This plate is the frame of a small two-wheel robot weighing 0.72 kg loaded. Datum: axle line, midway between the wheels; x to the tail, y sideways; mm.

- M3 standoffs above at (-40, ±40), (100.5, ±33) and (18, 0); below, for a ball caster, at (85.5, ±20).
- Wheels: 66 across, from y = ±39 outward.
- Gearbox hangers, 11 x 3, pass through at x = 20.6, y = ±12.1 and ±33.9. Their heads rest 14.25 above the axle; the gearbox tops are at 11.25.
- An M3 nut lies against each inner hanger's inboard face, axis 8.75 above the axle, and must not turn.
- Toothed discs on the axle, 28.1 across and 3 thick, centred at y = ±6.1.
- Battery holder: M3 screws at (42, 0) and (66, 0), entered blind.
- Motor leads rise at (48.5, ±33.3).
- Users fix line sensors at the nose with M3 screws.
- Room: 200 x 150. Indoor use; 5,000 a year.

Everything here is an opening in a flat plate, so I laser cut it from 3 mm acrylic, which fills the height between gearbox tops and hanger heads. No tool is needed, and slots can be changed later.

The wheel wells leave 3 mm to the tyres and a strip 72 mm wide between them. With all 7.1 N halfway between axle and caster, the bending moment is 152 N mm. The weakest section, through the hanger openings, has 50 mm of width left and sees 2 MPa.

The inner hangers pass through slots with 0.4 mm of play, the outer ones through notches open to the wells. A notch 2.4 mm wide beside each inner slot takes a corner of the nut, which reaches 0.7 mm into the sheet, and stops it turning.

Each disc runs in a 24 x 6 mm slot, 1.5 mm clear on both faces. The holder's holes are 4 mm, so that its screws find them. Five T-shaped slots round the nose take sensors; the outer two also take the nose standoffs' screws.

CAD program (CadQuery, mm):

```python
"""Lower deck. x and y as in the brief; z = 0 is the underside, 11.25 above the axle."""

import math
import cadquery as cq

SIDES = (-1, 1)  # left, right
SHEET = 3
DECK_HOLE_D = 3.4
NUT_H = 2.4
DECK_W, TAIL_W = 110, 79
NOSE_X, NOSE_CORNER_X, TAPER_X, TAIL_X = -69.5, -45, 75, 105
SLOT_W = 3.2
NOSE_SPACER, TAIL_SPACER = (-40, 40), (100.5, 33)
MID_SPACER = (18, 0)
CASTER_X, CASTER_PITCH = 85.5, 40
CASTER_SPACERS = [(CASTER_X, side * CASTER_PITCH / 2) for side in SIDES]
WELL_Y, WELL_X, WELL_CHAMFER = 36, (-39.5, 40), 5.5
WELL_STEP_Y = 45.5
T_SLOT_ANGLES, T_BAR_R, T_BAR_L = (0, 20, 45), 65.3, 12
T_STEM_R = math.hypot(*NOSE_SPACER)  # the outer stems end under the nose spacers
LOWER_SLOTS = [((-47.3, 15), 12, 45), ((-20, 20.5), 24, -45), ((68.5, 14.5), 12, -45), ((-25, 0), 23, 0)]  # centre, length, angle
NOSE_HOLE_X, NOSE_HOLE_D = -45.5, 7.5
DISC_SLOT = (24, 6)
WINDOW_X, WINDOW = 34.5, (5.5, 7.5)
LEAD_SLOT_X, LEAD_SLOT_Y = 48.5, (12, 33.3)
SPARE_HOLES = [(CASTER_X, 7.5), (95.5, 0)]
HOLDER_SCREWS_X, HOLDER_HOLE_D = (42, 66), 4  # roomy, so that the holder's screws find them between the decks
TAIL_NOTCH = (2.5, 7.5)
TAB_W = 11
TAB_PLAY = 0.4
NUT_NEST_W = 2.4  # a corner of the upper nut lies in this notch of the deck, on its screw's line, and cannot turn
GEARBOX_Y, GEARBOX_W = 23, 18.8
MOUNT_X = 20.6
SHAFT_TIP_Z = 18.4


def deck_blank():
    edge = [(NOSE_CORNER_X, DECK_W / 2), (TAPER_X, DECK_W / 2), (TAIL_X, TAIL_W / 2)]
    return (
        cq.Workplane("XY")
        .polyline(edge + [(x, -y) for x, y in reversed(edge)])
        .threePointArc((NOSE_X, 0), edge[0])
        .close()
        .extrude(SHEET)
    )


front, back = WELL_X
tab_y = (GEARBOX_W + SHEET) / 2
nest_l = SHEET / 2 + NUT_H + TAB_PLAY

# wheel well, with a notch for the outer tab and a slot for the inner one
well = (
    cq.Workplane("XY")
    .polyline([
        (front, DECK_W), (front, WELL_STEP_Y), (front + WELL_CHAMFER, WELL_STEP_Y - WELL_CHAMFER), (front + WELL_CHAMFER, WELL_Y),
        (back - WELL_CHAMFER, WELL_Y), (back, WELL_Y + WELL_CHAMFER), (back, DECK_W),
    ])
    .close()
    .extrude(SHEET)
    .moveTo(MOUNT_X, GEARBOX_Y + (GEARBOX_W - TAB_PLAY) / 2)
    .rect(TAB_W + TAB_PLAY, 2 * SHEET, centered=(True, False))
    .extrude(SHEET)
)
tab_slots = (
    cq.Workplane("XY")
    .pushPoints([(MOUNT_X, GEARBOX_Y - tab_y)] + [(LEAD_SLOT_X, y) for y in LEAD_SLOT_Y])
    .rect(TAB_W + TAB_PLAY, SHEET + TAB_PLAY)
    .extrude(SHEET)
    # nest of the upper nut
    .moveTo(MOUNT_X, GEARBOX_Y - tab_y - nest_l)
    .rect(NUT_NEST_W, nest_l, centered=(True, False))
    .extrude(SHEET)
)
disc_slot = (
    cq.Workplane("XY")
    .rect(*DISC_SLOT)
    .extrude(SHEET)
    .edges("|Z")
    .fillet(SHEET / 2)
    .translate((0, GEARBOX_Y - SHAFT_TIP_Z + SHEET / 2, 0))
)

deck = deck_blank()
for opening in (well, tab_slots, disc_slot):
    deck = deck.cut(opening).cut(opening.mirror("XZ"))

# T-slots for line sensors round the nose
t_slot = (
    cq.Workplane("XY")
    .moveTo(-T_BAR_R, -SLOT_W / 2)
    .lineTo(-T_STEM_R, -SLOT_W / 2)
    .threePointArc((-T_STEM_R + SLOT_W / 2, 0), (-T_STEM_R, SLOT_W / 2))
    .lineTo(-T_BAR_R, SLOT_W / 2)
    .close()
    .extrude(SHEET)
    .moveTo(-T_BAR_R, 0)
    .slot2D(T_BAR_L, SLOT_W, 90)
    .extrude(SHEET)
)
for angle in sorted({side * angle for angle in T_SLOT_ANGLES for side in SIDES}):
    deck = deck.cut(t_slot.rotate((0, 0, 0), (0, 0, 1), angle))

lower_slots = {(x, side * y, length, side * angle) for (x, y), length, angle in LOWER_SLOTS for side in SIDES}
for x, y, length, angle in sorted(lower_slots):
    deck = deck.moveTo(x, y).slot2D(length, SLOT_W, angle).cutBlind(SHEET)

holes = {(x, side * y) for x, y in [TAIL_SPACER, MID_SPACER, CASTER_SPACERS[1], *SPARE_HOLES] for side in SIDES}
deck = (
    deck.pushPoints(sorted(holes))
    .circle(DECK_HOLE_D / 2)
    .cutBlind(SHEET)
    .pushPoints([(x, 0) for x in HOLDER_SCREWS_X])
    .circle(HOLDER_HOLE_D / 2)
    .cutBlind(SHEET)
    .moveTo(NOSE_HOLE_X, 0)
    .circle(NOSE_HOLE_D / 2)
    .cutBlind(SHEET)
    .moveTo(WINDOW_X, 0)
    .rect(*WINDOW)
    .cutBlind(SHEET)
    .moveTo(TAIL_X, 0)
    .rect(2 * TAIL_NOTCH[0], TAIL_NOTCH[1])
    .cutBlind(SHEET)
)

result = deck
```
